- Seals a vacuum chamber between a robot's chassis and the floating plate of its wiping pad. It must hardly push on the plate.
- Datum: the chamber's centre; heights are measured down from the floor of a shallow bed in the chassis.
- Bed: a ring 140.4 x 192.4 mm outside, corner radius 12.2, 4.4 wide, 0.3 deep.
- The plate's flat face is 3.5 below the bed's floor at rest, 2.0 in work and 0.9 at its stop. It reaches from a window of 119.6 x 171.6 to well outside the bed.
- Spring pockets of 9.4 mm lie at (±82, ±60) and must stay clear.
- Pressure: up to 2.8 kPa below the air outside.
- Damp, cleaner, sun-warmed, 5 to 40 °C.
- Quantity: 50,000 a year.

A foam ring would have to be squeezed through 2.6 mm of travel and would push on the plate. A thin lip that leans outward seals with the air's own pressure, which presses it onto the plate. I press it in EPDM, which stands damp, cleaner and ageing.

The foot is 4 mm wide and is glued in the bed. From there the lip spreads 6 mm outward, 0.85 mm thick, to 152 x 204 mm. It must stay inside the spring pockets, which start at 77.3 mm from the middle; the lip ends at 76 when free, at about 76.9 in work and at 77.1 when folded flat. That leaves 0.4 and 0.2 mm. The foot's play of 0.2 mm in the bed can use up the latter, and nothing is left for the moulding's tolerance, so the lip as drawn doesn't surely clear the pockets. When free, its edge stands 0.3 mm beyond the plate's resting face, so it touches before the fan has built up any vacuum.

In work there is room for the lip to fold. At the plate's stop only 0.6 mm would be left beside the bed, too little for the lip's 0.85. To squeeze it by that 29% over some 4000 mm² takes about 3 kN, even in soft rubber of 2.5 MPa, and the vacuum gives less than 90 N. So the plate lands on the flattened lip 0.25 mm before its stop, and there the lip does push on it. The plate seldom comes so far, 0.85 mm beyond its place in work, but the lip must hardly push on it, and there the lip as drawn misses that.

So the lip must become 0.45 mm thick and spread only 5 mm: SKIRT_T = 0.5, SKIRT_LIP = 5 and land = PLATE_TOP - 0.1. Folded flat, it then leaves 0.15 of the 0.6 mm free and ends at 76.3 mm, 1 mm short of the pockets.

The part in CadQuery (millimetres):

```python
"""Skirt. The origin lies on the chamber's axis; the bed's floor is at z = 10.3, and the plate lies below it."""

import math
import cadquery as cq

BASE = 10
PLATE_TOP = 6.8
BED = 0.3  # depth of the beds that place glued seals
SKIRT, SKIRT_R, SKIRT_FOOT, SKIRT_LIP, SKIRT_T = (140, 192), 12, 4, 6, 0.85


def oblong(size, r, grow=0):
    return cq.Sketch().rect(size[0] + 2 * grow, size[1] + 2 * grow).vertices().fillet(r + grow)


def prism(sketch, z0, z1, lean=0.0):
    """A solid that has the sketch's size at z0 and whose walls lean in toward z1."""
    return cq.Workplane("XY", origin=(0, 0, z0)).placeSketch(sketch).extrude(z1 - z0, taper=lean)


# Its foot is glued to the chassis; the air outside presses its lip onto the pad plate
lip, land, top = PLATE_TOP - 0.3, PLATE_TOP + 0.2, BASE + BED
lean = math.degrees(math.atan(SKIRT_LIP / (top - land)))
skirt = (
    prism(oblong(SKIRT, SKIRT_R, grow=SKIRT_LIP), lip, land)
    .union(prism(oblong(SKIRT, SKIRT_R, grow=SKIRT_LIP), land, top, lean))
    .cut(prism(oblong(SKIRT, SKIRT_R, grow=SKIRT_LIP - SKIRT_T), lip, top - SKIRT_T, lean))
    .cut(prism(oblong(SKIRT, SKIRT_R, grow=-SKIRT_FOOT), lip, top))
)

result = skirt
```
